This is the frame of a small folding quadcopter for dry use, 100,000 a year; x runs from its centre plane, y forward and z up from the floor. An upper shell meets it at z 23 behind y -8 and at z 29.5 ahead of y -1, with 3.6 mm screw bosses ending at z 28.5 at (±20, 37) and (±8, -47); a belly cover closes it at z 8.6, with screws up the rear arms' pivots and at (±12.5, 28.5), where they clamp a board whose top is at z 11.8; a camera cradle hangs from (±11.5, 39) and carries a camera 15 across on 4 mm trunnions at y 46, z 17.5, whose fin, 1.2 thick, comes to rest upright against the shell; and a circuit board 0.8 thick floats at z 24 on rubber rings at (±12, 6.5) and (±12, -34.5). Arms with 4.2 mm eyes turn at (±24, 17), underside z 29.6, and at (±24, -43), z 8.7 to 16.5, the rear ones from 20.5° behind crosswise to 84.5° ahead of it, each lifting 0.48 N at 74 mm and held by a sprung leaf 21.2 long, 6.15 inboard of its pivot; folded rear rotors pass under the head up to z 25.4, and a battery 28.6 wide, top at z 16.4, slides in from the tail.

The shell has to join four hinges, a board and a battery bay in one piece, so I mould it in ABS with walls of 0.95 to 1 mm, all features drawing vertically. A deck with its underside at z 16.6 roofs the bay, 0.2 over the battery, and carries the board's spigots. The head's floor lies at z 26, clear of the folded rotors.

Each rear post, 4 mm across, hangs from the lug's roof. Two ribs brace it, and their lower edges at z 16.6 hold the root down against the 36 N mm that lift puts on it. The front posts stand up only to z 33, so an arm can rest there before the upper shell brings the other half. The edges of the rear arm slots are the end stops.

The nose sockets are round, with 0.2 play, and locate the upper shell. Those at the tail are 0.4 longer than wide, because two mouldings never shrink to quite the same length. Slotted blocks take the leaves' ends.

CAD program (FreeCAD, mm):

```python
"""Lower shell."""

import math
import FreeCAD as App
import Part
from FreeCAD import Vector

WALL, DRAFT, LEAD_IN = 1.0, 1.0, 0.3
THIN_WALL = 0.95
COVE = 0.5
SMALL_PILOT = 1.1
SMALL_CLEAR = 1.6
PILOT = 1.35
CLEAR = 1.9
HEAD_ROOM = 3.6
BOSS_D, TOWER_D, SOCKET_DEPTH = 3.6, 5.8, 1
SHELL_PLAY, TAIL_FLOAT = 0.2, 0.4  # the nose sockets locate the upper shell; those at the tail are slots, which take up the shells' difference in length
BELLY_SEAM = 8.6
TAIL_SEAM = 23
HEAD_Z = 26
HEAD_SEAM = 29.5
DECK_Z = 16.6  # roof of the pack's bay
SKIN_DRAFT = 2
SEAM_RAMP = (-8, -1)  # where the seam climbs from the tail's level to the head's
TAIL = [(0, -62.2, 60), (12.9, -60.6, 2.6), (17.5, -48.5, 25), (19, -28, 100)]
HEAD = [(31, 12.4, 2.6), (28.1, 54.3, 16), (0, 66, 45)]
TRAY = [(16, -0.1, 0), *HEAD]
WAIST = [(19.8, 3, 10), (18.4, 20, 50), (17.4, 35.6, 3)]
BELLY = [(0, -62.9, 90), (17.8, -61, 5), (30.8, -50.7, 2), (30.8, -38.5, 2), (19.1, -30, 0.6), *WAIST]
LUG_POCKET = [(18.5, -35, 0.8), (17.5, -48.5, 20), (13.6, -59, 0.8), (17.9, -59, 2), (29.3, -50, 1.6), (29.3, -39.3, 0.8), (20.3, -32.7, 0.8)]
LUG_TOP = [(19.3, TAIL_SEAM), (33, 21.4)]  # x, z
CHIN = [(38, HEAD_Z), (64, 28.4)]  # y, z
NOSE_SCREW, TAIL_SCREW, BELLY_SCREW = (20, 37), (8, -47), (12.5, 28.5)
ARM_HALF = 5.25
FRONT = dict(pivot=(24, 17), leaf_z=29.7)
REAR = dict(pivot=(24, -43), z=5.8, open=-20.5, folded=84.5, aside=0, root=(2.9, 10.7), stop=(6.4, 10, 3.5), brace=(-51, 9.2, 1.5), leaf_z=11.4)
POST_D = 4
HINGE_PLAY = 0.1
POST_JOINT = 33  # a front arm stands on the lower shell's half of its post, which the upper shell's half meets here
LEAF = (1, 21.2, 5)
LEAF_AT = 6.15
LEAF_SPAN = 18.4
TILT_AT = (0, 46, 17.5)
BARREL_R = 7.5
TRUNNION_D = 4
CRADLE_GAP = 9
CRADLE_SCREW = (11.5, 39)
FIN_X = (1.4, 3.4)
FIN_T = 1.2
PACK_HALF = 14.3
BAY_PLAY = 0.25
FLIGHT_BOARD, FLIGHT_Y, FLIGHT_Z, FLIGHT_SCREWS = (31, 48, 0.8), -14, 24, (12, 20.5)
WIFI_BOARD = (31, 18, 0.8)
WIFI_Z = 11
RING_SQUEEZED = 0.8
SPIGOT_D = 2.6
SPIGOT_Z = FLIGHT_Z + FLIGHT_BOARD[2] + RING_SQUEEZED
SIDES = (1, -1)


def tan(degrees):
    return math.tan(math.radians(degrees))


def pair(x, y):
    return [(side * x, y) for side in SIDES]


def both(half):
    """A whole outline from its right half."""
    return [*half, *((-x, y, r) for x, y, r in half[::-1] if x)]


def oblong(x0, x1, y0, y1, r=0):
    return [(x0, y0, r), (x1, y0, r), (x1, y1, r), (x0, y1, r)]


def outline(corners, inset=0, z=0):
    """The closed line through rounded corners, moved in by inset, at height z."""
    points = [Vector(c[0], c[1], z) for c in corners]
    hand = math.copysign(1, sum(a.cross(b).z for a, b in zip(points, points[1:] + points[:1])))
    bends = []
    for before, here, after, corner in zip(points[-1:] + points, points, points[1:] + points[:1], corners):
        a, b = (here - before).normalize(), (after - here).normalize()
        turn = math.atan2(a.cross(b).z, a.dot(b)) * hand
        way, inward = math.copysign(1, turn), Vector(0, 0, hand).cross(a + b).normalize()
        tip = here + inward * (inset / math.cos(turn / 2))
        r = max(corner[2] - inset * way, 0.2) if len(corner) > 2 and corner[2] else 0
        run = r * math.tan(abs(turn) / 2)
        bends.append((tip - a * run, tip + inward * (way * r * (1 / math.cos(turn / 2) - 1)), tip + b * run))
    edges = []
    for bend, following in zip(bends, bends[1:] + bends[:1]):
        if (bend[0] - bend[2]).Length > 1e-6:
            edges.append(Part.Arc(*bend).toShape())
        if (bend[2] - following[0]).Length > 1e-6:
            edges.append(Part.LineSegment(bend[2], following[0]).toShape())
    return Part.Wire(edges)


def prism(corners, z0, z1, draft=DRAFT, inset=0):
    """An outline drawn from z0 up or down to z1, narrowing by the draft."""
    if not draft:
        return Part.Face(outline(corners, inset, z0)).extrude(Vector(0, 0, z1 - z0))
    return Part.makeLoft([outline(corners, inset, z0), outline(corners, inset + abs(z1 - z0) * tan(draft), z1)], True, True)


def peg(at, d, z0, z1, draft=0.5):
    """A round boss or core pin, d across at z0, narrowing toward z1."""
    base, way, high = Vector(*at, z0), Vector(0, 0, math.copysign(1, z1 - z0)), abs(z1 - z0)
    return Part.makeCone(d / 2, d / 2 - high * tan(draft), high, base, way) if draft else Part.makeCylinder(d / 2, high, base, way)


def across(profile):
    """A side profile (y, z), drawn across the whole width."""
    return prism(profile, -60, 60, 0).rotated(Vector(0, 0, 0), Vector(1, 1, 1), 120)


def along(profile, y0, y1):
    """A profile (x, z), drawn along from y0 to y1."""
    return prism(profile, -y1, -y0, 0).rotated(Vector(0, 0, 0), Vector(1, 0, 0), 90)


def twin(*shapes):
    """Features of the right side, with those of the left."""
    return [*shapes, *(s.mirror(Vector(0, 0, 0), Vector(1, 0, 0)) for s in shapes)]


def rise(face):
    """The upward part of a face's normal, at its middle."""
    u0, u1, v0, v1 = face.ParameterRange
    return face.normalAt((u0 + u1) / 2, (v0 + v1) / 2).z


def coved(room, way, radius=COVE):
    """A room whose roof (1) or floor (-1) meets its walls in a radius."""
    room = room.Solids[0]
    walls = [edge for face in room.Faces if abs(rise(face)) < 0.1 for edge in face.Edges]
    return room.makeFillet(radius, [edge for face in room.Faces if rise(face) * way > 0.1 for edge in face.Edges if any(edge.isSame(other) for other in walls)])


def height(line, at):
    """The height of a straight line ((a, z), (b, z)) at a place."""
    (a, za), (b, zb) = line
    return za + (zb - za) * (at - a) / (b - a)


def swung(arm, angle, x, y):
    """Where a point of a right arm lies in plan at an angle."""
    point = App.Rotation(Vector(0, 0, 1), angle).multVec(Vector(x, y, 0))
    return arm["pivot"][0] + point.x, arm["pivot"][1] + point.y


def under_seam():
    """All that lies below the seam between the upper and the lower shell."""
    return across([(-90, -10), (-90, TAIL_SEAM), (SEAM_RAMP[0], TAIL_SEAM), (SEAM_RAMP[1], HEAD_SEAM), (90, HEAD_SEAM), (90, -10)])


def under_chin(lift=0):
    return across([(-20, -10), (-20, HEAD_Z + lift), *((y, z + lift) for y, z in CHIN), (CHIN[1][0], -10)])


def arm_slot(arm, reach=24):
    """The room that an arm's root sweeps; its two edges are the end stops, and lean as the root's flanks do, to meet them flat."""
    first, last = sorted((arm["open"], arm["folded"]))
    right, left = arm["aside"] - ARM_HALF, arm["aside"] + ARM_HALF
    fan = [swung(arm, first, 7, right), swung(arm, first, reach, right), swung(arm, (first + last) / 2, reach, 0),
           swung(arm, last, reach, left), swung(arm, last, 4, left), swung(arm, (first + last) / 2, -1, 0)]
    return prism(fan, arm["z"], cheeks(arm)[1], inset=-0.02)


def cheeks(arm):
    """The heights of the faces below and above an arm's root."""
    return arm["z"] + arm["root"][0] - HINGE_PLAY, arm["z"] + arm["root"][1] + HINGE_PLAY


def about_pivot(arm, angle, shape):
    return shape.rotated(Vector(0, 0, 0), Vector(0, 0, 1), angle).translated(Vector(*arm["pivot"], 0))


def hinge_post(arm, foot, top):
    """Pivot post, the two ribs that brace it and hold the root down, and the rib behind the open stop."""
    (low, high), (angle, long, rib), (x0, x1, thick) = cheeks(arm), arm["brace"], arm["stop"]
    away = math.copysign(1, arm["open"] - arm["folded"])
    flank = arm["aside"] + away * (ARM_HALF + 0.2)
    return [peg(arm["pivot"], POST_D, foot + LEAD_IN, top, -0.6).fuse(peg(arm["pivot"], POST_D, foot + LEAD_IN, foot, 45)),
            *(about_pivot(arm, turn, prism(oblong(1, reach, -rib / 2, rib / 2), high, top, -0.6)) for turn, reach in ((180, LEAF_AT + 0.5), (angle, long))),
            about_pivot(arm, arm["open"], prism(oblong(x0, x1, flank, flank + away * thick), low + 0.1, top, -0.6))]


def leaf_seats(arm, root):
    """Two blocks that reach to root, and the slot in them that takes the ends of a detent leaf."""
    (x, y), (thick, long, high), z = arm["pivot"], LEAF, arm["leaf_z"]
    near, far = x - LEAF_AT, x - LEAF_AT - thick
    mouth, floor = (z + high, z) if root < z else (z, z + high)
    blocks = [prism(oblong(far - 1.05, near + 1.25, y + side * LEAF_SPAN / 2, y + side * (long / 2 + 1.2)), mouth, root, -0.6) for side in SIDES]
    return blocks, prism(oblong(far - 0.02, near + 0.2, y - long / 2 - 0.1, y + long / 2 + 0.1), floor, 2 * mouth - floor, -0.5)


HEAD_INSET = (HEAD_SEAM - TAIL_SEAM) * tan(SKIN_DRAFT)
BELLY_INSET = (HEAD_SEAM - BELLY_SEAM) * tan(DRAFT)
WELL = [*TAIL, *WAIST]
DECK_WINDOW = both([(15.4, 11.5, 2), (15.4, 25.5, 1), (9.5, 25.5, 1), (9.5, 32.5, 2)])
DECK_LIGHTENING = [both([(12.5, -42.8, 1), (12.5, -37.6, 1), (9, -37.6, 1), (9, -31.2, 1), (13.8, -31.2, 1), (13.8, 3.2, 1), (9, 3.2, 1), (9, 8.5, 1)]), oblong(-11, 11, -58.3, -51.4, 2)]
SHELL_SEAT, LUG_SEAT = (seam - SOCKET_DEPTH - WALL for seam in (HEAD_SEAM, BELLY_SEAM))  # where the screw heads bear
PIVOT_SEAT = HEAD_SEAM - WALL


def rear_lead_way():
    """From a lug's pocket up into the well."""
    return prism(oblong(14.6, 20, -38.6, -35.2), DECK_Z - 1, DECK_Z + 4.4, 3)


def over_lug(lift=0):
    (x0, z0), (x1, z1) = LUG_TOP
    points = [Vector(x, -25, z) for x, z in ((x0, z0 + lift), (x1, z1 + lift), (x1, 40), (x0, 40))]
    return Part.Face(Part.makePolygon([*points, points[0]])).extrude(Vector(0, -45, 0))


def lug_room():
    """The hollow over a rear arm's root."""
    (x0, z0), (x1, z1) = LUG_TOP
    roof = along([(0, z0 - WALL), (x0, z0 - WALL, 40), (x1, z1 - WALL), (x1, 40), (0, 40)], -70, -25)
    return coved(prism(LUG_POCKET, DECK_Z - 1, TAIL_SEAM).cut(roof), 1)


def tray(wall=0):
    return prism(both(TRAY), HEAD_SEAM + wall, HEAD_Z - 1, SKIN_DRAFT, HEAD_INSET + wall).cut(under_chin(wall))


def well(wall=WALL):
    """The room over the deck."""
    return prism(both(WELL), HEAD_SEAM + 1, DECK_Z + wall, inset=wall - 0.08)


def slotted(at, d, longer, z0, z1, draft):
    """A core pin that is longer along y than it is wide."""
    x, y = at
    return prism(oblong(x - d / 2, x + d / 2, y - (d + longer) / 2, y + (d + longer) / 2, d / 2), z0, z1, draft) if longer else peg(at, d, z0, z1, draft)


def screw_way(at, under, seat, socket_d, top, play, longer=0):
    """Head room from below, the shank's hole, and the socket that locates the boss above."""
    return [peg(at, HEAD_ROOM, seat, under - 0.5, -0.5), slotted(at, CLEAR, longer, seat - 1, top, 0), slotted(at, socket_d + play, longer, top - SOCKET_DEPTH, top + 0.5, -2)]


def flight_screws():
    return [(x, FLIGHT_Y + side * FLIGHT_SCREWS[1]) for side in SIDES for x, _ in pair(*FLIGHT_SCREWS)]


low = cheeks(REAR)[0]
_, tilt_y, tilt_z = TILT_AT
cradle_floor = height(CHIN, CRADLE_SCREW[1])
shell = prism(both(BELLY), HEAD_SEAM, BELLY_SEAM)
shell = shell.common(under_seam())
shell = shell.cut(twin(over_lug()))
shell = shell.fuse(tray())
shell = shell.cut([coved(tray(THIN_WALL), -1), coved(well(), -1)])
shell = shell.cut(coved(prism(both(BELLY), BELLY_SEAM - 1, DECK_Z, 0.5, BELLY_INSET + WALL - 0.03), 1))
shell = shell.cut(twin(lug_room()))
shell = shell.cut(twin(arm_slot(REAR), rear_lead_way()))
shell = shell.cut(prism(oblong(-PACK_HALF, PACK_HALF, -66, -57), BELLY_SEAM - 1, DECK_Z, 0.5, -BAY_PLAY - 0.08))  # mouth of the bay
shell = shell.cut([prism(window, DECK_Z - 1, DECK_Z + 2, 0) for window in (DECK_WINDOW, *DECK_LIGHTENING)])
# bosses and ribs
lug = prism(both(BELLY), HEAD_SEAM, 0, inset=WALL / 2).cut(over_lug(-WALL / 2))
head = tray(WALL / 2).fuse([well(WALL / 2), prism(oblong(0, 25, 0, 35), HEAD_SEAM, 40, 0)])
shell = shell.fuse(twin(*(feature.common(lug) for feature in hinge_post(REAR, low - SOCKET_DEPTH, TAIL_SEAM - WALL / 2))))
(rear_blocks, rear_slot), (front_blocks, front_slot) = leaf_seats(REAR, TAIL_SEAM - WALL / 2), leaf_seats(FRONT, DECK_Z + 0.5)
shell = shell.fuse(twin(*(block.common(lug).cut([well(), rear_slot]) for block in rear_blocks), *(block.common(head).cut(front_slot) for block in front_blocks)))
shell = shell.fuse(twin(*(peg(at, TOWER_D + 0.4, HEAD_SEAM, HEAD_Z + 0.5, -DRAFT) for at in (FRONT["pivot"], NOSE_SCREW))))
shell = shell.fuse(twin(peg(TAIL_SCREW, TOWER_D, HEAD_SEAM, DECK_Z + 0.5, -0.5), peg(BELLY_SCREW, BOSS_D, WIFI_Z + WIFI_BOARD[2], DECK_Z + 0.5, -DRAFT)))
shell = shell.fuse(twin(peg(FRONT["pivot"], POST_D, POST_JOINT - LEAD_IN, HEAD_SEAM - 0.5, -0.5).fuse(peg(FRONT["pivot"], POST_D, POST_JOINT - LEAD_IN, POST_JOINT, 45))))
shell = shell.fuse([peg(at, 3.8, FLIGHT_Z - RING_SQUEEZED, DECK_Z + 0.5, -0.5).fuse(peg(at, SPIGOT_D, FLIGHT_Z - RING_SQUEEZED, SPIGOT_Z)) for at in flight_screws()])
shell = shell.fuse(twin(peg(CRADLE_SCREW, 3.6, cradle_floor + 1.4, cradle_floor + 0.5, -DRAFT)))
shell = shell.fuse(twin(prism(oblong(CRADLE_GAP + 0.1, CRADLE_GAP + 1.2, tilt_y - 1.95, tilt_y + 1.95), HEAD_Z + 1.2, tilt_z + TRUNNION_D / 2 + 0.1, 0.5)))  # keep the trunnions down
shell = shell.fuse(prism(oblong(FIN_X[0] - 0.5, FIN_X[1] + 0.5, tilt_y + FIN_T / 2, tilt_y + FIN_T / 2 + 1.2), HEAD_Z + 1.4, tilt_z + BARREL_R + 0.3, 0))  # the camera's lower stop
shell = shell.cut(twin(*screw_way(NOSE_SCREW, HEAD_Z, SHELL_SEAT, BOSS_D, HEAD_SEAM, SHELL_PLAY), *screw_way(TAIL_SCREW, DECK_Z, SHELL_SEAT, BOSS_D, HEAD_SEAM, SHELL_PLAY, TAIL_FLOAT)))
shell = shell.cut(twin(peg(FRONT["pivot"], HEAD_ROOM, PIVOT_SEAT, HEAD_Z - 0.5, -0.5), peg(FRONT["pivot"], CLEAR, PIVOT_SEAT - 1, POST_JOINT + 1, -0.6)))
shell = shell.cut(twin(peg(REAR["pivot"], PILOT, low - 2, LUG_SEAT + 7.2, 0), peg(BELLY_SCREW, PILOT, WIFI_Z, DECK_Z + 0.1, 0)))
shell = shell.cut([peg(at, SMALL_PILOT + 0.05, SPIGOT_Z, DECK_Z + WALL + 1.5) for at in flight_screws()])
shell = shell.cut(twin(peg(CRADLE_SCREW, SMALL_CLEAR, HEAD_Z - 1, HEAD_SEAM, 0)))
shell = shell.cut(prism(oblong(-7, 7, 35.8, 45, 1), HEAD_Z - 1, HEAD_SEAM, 0))  # way of the camera's lead
shell = shell.cut(prism(oblong(-7.5, 7.5, 49, 53.4, 1), HEAD_Z - 1, HEAD_SEAM, 0))  # air comes in over the camera

result = shell.removeSplitter()
Part.show(result)
```
